This leg of a folding ruler joins the centre pivot to a hinge. Sizes in mm from the pivot axis (x 0, y 0) and outside face (z 0).
- Outline: x 0 to −152.55, y 0–12.7, z 0–4.5; fittings flush, edge pins mid-thickness.
- Pivot end: plates 1 thick on both faces to x −31; 1.8 pins at x −16.5, −26.7, y 3.3, 8.6; a 12.7 disc turns between.
- Hinge: axis x −152.55, z 4.5; 4.6 barrel; strips 1.6 deep in both edges for 15; 1.6 cross pins 5.5 and 12 along.
- Edge y 12.7: 0.8 strip to x −12.1; 1.6 pins entering 8.7, at 38, 64, 90, 116 from hinge.
- Dowels 1.5 × 4, facing sockets 1.9 deep: inner edge 22, inside face (mid-width) 98.5 from hinge.
- Outside eighths and tenths, lines 4.2, 8.5, 10.5 from edge; inside sixteenths.
- Damp pockets; 10 N flatwise, 305 from pivot; 20,000 yearly.

The leg is maple with its grain lengthwise, sawn, routed, drilled and varnished. Two 1 mm rebates leave a 2.5 mm tongue for the plates. It stops 0.4 mm short of x 0, so that the plates and not the wood meet at the shoulder, and a 13.5 mm hollow clears the disc by 0.4 mm. Chamfers of 0.4 mm lead the tongue in.

The tongue's root at x −31 is the weak place: 11.9 × 2.5 mm of wood alone would see 10 × 274 / 12.4 = 221 MPa, about twice maple's strength. So the rebates end square for the plates to butt on, and the edge strip has to bridge the root.

At the hinge, a 5.2 mm hollow clears the barrel by 0.3 mm. Pin bores are 0.1 mm under size, to grip. The blind ones are 9 mm deep, 0.3 mm more than the pins need. The dowels sit tight in 1.35 mm seats 2.6 mm deep and stand out 1.4 mm, short of the sockets' floors.

The part in CadQuery (millimetres):

```python
"""Left middle leg."""

import cadquery as cq

INCH = 25.4
LEG = 6 * INCH
WIDTH = INCH / 2
THICK = 4.5
SETBACK = 0.3  # the folded tips lie short of the shoulders, so that the centre joint opens past them
MIDDLE_L = LEG + SETBACK / 2
FIT = 0.1  # past leaves and binding; the centre plates butt on the wood
UPPER, LOWER = 1, -1
STRIP = 0.8
WOOD = WIDTH - STRIP
LEAF = 15
BARREL = 4.6
HOLLOW = BARREL + 0.6  # round the barrel, in the legs' ends
DISC = WIDTH
PLATE, PLATE_L = 1, 31
TAIL = 12
WOOD_GAP = 0.4
LEAD_IN = 0.4  # on the tongue
PIN, FACE_PIN = 1.6, 1.8
PIN_BORE, FACE_BORE = PIN - 0.1, FACE_PIN - 0.1  # in the wood
BORE_DEPTH = 9
LEAF_PINS = [5.5, 12]
MIDDLE_PINS = [LEAF_PINS[1] + 26 * n for n in range(1, 5)]
PIN_ROWS = (3.3, 8.6)
TONGUE_PINS = [(x, y) for x in (-16.5, -26.7) for y in PIN_ROWS]  # between the tenths
SEAT = (1.35, 2.6)  # diameter and depth
FACE_DOWEL, EDGE_DOWEL = 98.5, 22  # from the knuckle
GAUGE = (4.2, 8.5, 10.5)
LONG = 11.3
HALVES = [(1, 1, 0, LONG), (1 / 2, 1, 0, 7)]
EIGHTHS = HALVES + [(1 / 4, 1 / 2, 0, 4.8), (1 / 8, 1 / 4, 0, GAUGE[0])]
TENTHS = [(1 / 10, 1 / 10, *GAUGE[1:]), (1 / 2, 1, GAUGE[2], LONG)]
SIXTEENTHS = EIGHTHS + [(1 / 16, 1 / 8, 0, 2.8)]  # on the inside faces
SCALE = {LOWER: EIGHTHS + TENTHS, UPPER: SIXTEENTHS}  # the outside and the inside face
WOOD_MARK = 0.25


def ticks(row, near, far):
    """The x of each tick of a row, from near to far off the shoulder."""
    first, pitch, count = row[0] * INCH, row[1] * INCH, round(LEG / INCH / row[1])
    return [-first - n * pitch for n in range(count) if near < first + n * pitch < far - WOOD_MARK]


def engraved(blank, face, z, near, far, depth):
    """The blank with the scale of its upper or lower face, which lies at z."""
    if face == LOWER:
        lines = (
            cq.Workplane(cq.Plane(origin=(-near, 0, z), xDir=(0, 0, 1), normal=(-1, 0, 0)))
            .pushPoints([(0, WIDTH - line) for line in GAUGE])
            .polygon(3, 2 * depth)
            .extrude(far - near)
        )
        blank = blank.cut(lines)
    for row in SCALE[face]:
        # local x points into the wood, local y along the leg
        plane = cq.Plane(origin=(0, WIDTH - row[2], z), xDir=(0, 0, -face), normal=(0, -1, 0))
        marks = (
            cq.Workplane(plane)
            .pushPoints([(0, face * x) for x in ticks(row, near, far)])
            .polygon(3, 2 * depth)
            .extrude(row[3] - row[2])
        )
        blank = blank.cut(marks)
    return blank


# a tongue at one end, hollow and leaf recess at the other
leg = (
    cq.Workplane("XZ")
    .polyline([
        (-MIDDLE_L, 0),
        (-PLATE_L, 0),
        (-PLATE_L, PLATE),
        (-WOOD_GAP - LEAD_IN, PLATE),
        (-WOOD_GAP, PLATE + LEAD_IN),
        (-WOOD_GAP, THICK - PLATE - LEAD_IN),
        (-WOOD_GAP - LEAD_IN, THICK - PLATE),
        (-PLATE_L, THICK - PLATE),
        (-PLATE_L, THICK),
        (-MIDDLE_L, THICK),
    ])
    .close()
    .extrude(-WIDTH)
)
hollow = cq.Workplane("XZ").moveTo(-MIDDLE_L, THICK).circle(HOLLOW / 2).extrude(-WIDTH)
leaf_pins = (
    cq.Workplane("XZ")
    .pushPoints([(x - MIDDLE_L, THICK / 2) for x in LEAF_PINS])
    .circle(PIN_BORE / 2)
    .extrude(-WIDTH)
)
recess = cq.Workplane("XY").box(LEAF + FIT, 2 * STRIP, THICK, centered=False)
tongue_pins = cq.Workplane("XY").pushPoints(TONGUE_PINS).circle(FACE_BORE / 2).extrude(THICK)
binding_pins = (
    cq.Workplane("XZ", origin=(0, WOOD, 0))
    .pushPoints([(x - MIDDLE_L, THICK / 2) for x in MIDDLE_PINS])
    .circle(PIN_BORE / 2)
    .extrude(BORE_DEPTH)
)
leg = (
    leg.cut(hollow)
    .cut(leaf_pins)
    .cut(recess.translate((-MIDDLE_L, 0, 0)))
    .cut(tongue_pins)
    .cut(binding_pins)
)

leg = engraved(leg, LOWER, 0, PLATE_L, MIDDLE_L, WOOD_MARK)
leg = engraved(leg, UPPER, THICK, PLATE_L, MIDDLE_L - HOLLOW / 2, WOOD_MARK)

binding = (
    cq.Workplane("XY")
    .box(MIDDLE_L - TAIL, STRIP, THICK, centered=False)
    .translate((-MIDDLE_L, WOOD, 0))
)
inner_leaf = recess.translate((-MIDDLE_L, WIDTH - 2 * STRIP, 0))  # under the binding
face_dowel = (
    cq.Workplane("XY", origin=(FACE_DOWEL - MIDDLE_L, WIDTH / 2, THICK))
    .circle(SEAT[0] / 2)
    .extrude(-SEAT[1])
)
edge_dowel = (
    cq.Workplane("XZ", origin=(EDGE_DOWEL - MIDDLE_L, 0, THICK / 2))
    .circle(SEAT[0] / 2)
    .extrude(-SEAT[1])
)
disc = cq.Workplane("XY").circle(DISC / 2 + WOOD_GAP).extrude(THICK)  # room for the mid plate's disc

result = leg.cut(binding).cut(inner_leaf).cut(face_dowel).cut(edge_dowel).cut(disc)
```
